- A loose lever on the front of a robot's base that lets the robot swing a little over a full turn, then stops it. A pin under the turntable throws it from one side to the other; on the far side it jams against a lug.
- Datum: its pivot, a 20 mm shoulder that points forward. Between its support rings there are 31 mm.
- It leans 30° to either side against lugs whose tops are 135 mm above the pivot.
- The pin, 50 mm across, ends 151 mm above the pivot. It must catch the leaning lever.
- The turntable's underside is 209 mm above the pivot. The upright lever must pass below it.
- Force from the pin: 12,000 N m at 335 mm radius, or 36 kN. After a harder hit the lever may be bent and replaced.
- 500 a year, in damp air.

Length is the main choice. With 180 mm from the pivot to the centre of an 18 mm tip radius, the leaning tip reaches 174 mm and overlaps the pin by 23. Upright it reaches 198 mm and passes the turntable with 11 to spare.

The lever is 30 mm thick, which leaves 1 mm of play on the pivot. Near the tip it is about 37 mm wide. The pin pushes with its lower edge, only 16 mm above the lug's top: 36,000 × 16 / (30 × 37² / 6) = 84 MPa. S355 carries that with room for harder hits, and a bent or dented lever is cheap to renew.

The outline is two arcs and their tangents, with a 28 mm radius round the pivot. That suits plasma cutting from plate; only the 20.5 mm hole is drilled. Rolled 30 mm plate may be more than 1 mm over and would then bind between the support rings, so only plate that measures 30.5 mm or less is used. Both flanks are alike because both take hits. The piece is tumbled, blackened and oiled, since blackening alone rusts in damp air.

The part in CadQuery (millimetres):

```python
"""Swing dog. It yields in a hard hit, and is then renewed.

It is drawn lying flat: the pivot's axis is z, which points forward on the robot, and +x is up when the lever stands upright.
"""

import math
import cadquery as cq


def polar(radius, angle):
    return radius * math.cos(math.radians(angle)), radius * math.sin(math.radians(angle))


DOG = (28, 18, 180)
DOG_T = 30
DOG_SCREW_D = 20  # ISO 7379


def belt(r0, r1, distance):
    """Two circles on the x axis and the tangents between them."""
    angle = math.degrees(math.acos((r0 - r1) / distance))
    (u0, v0), (u1, v1) = polar(r0, angle), polar(r1, angle)
    return (
        cq.Workplane("XY")
        .moveTo(u0, v0)
        .threePointArc((-r0, 0), (u0, -v0))
        .lineTo(distance + u1, -v1)
        .threePointArc((distance + r1, 0), (distance + u1, v1))
        .close()
    )


DOG_HOLE = DOG_SCREW_D + 0.5

result = (
    belt(*DOG)
    .extrude(DOG_T)
    .faces(">Z")
    .workplane(origin=(0, 0, 0))
    .hole(DOG_HOLE)
)
```
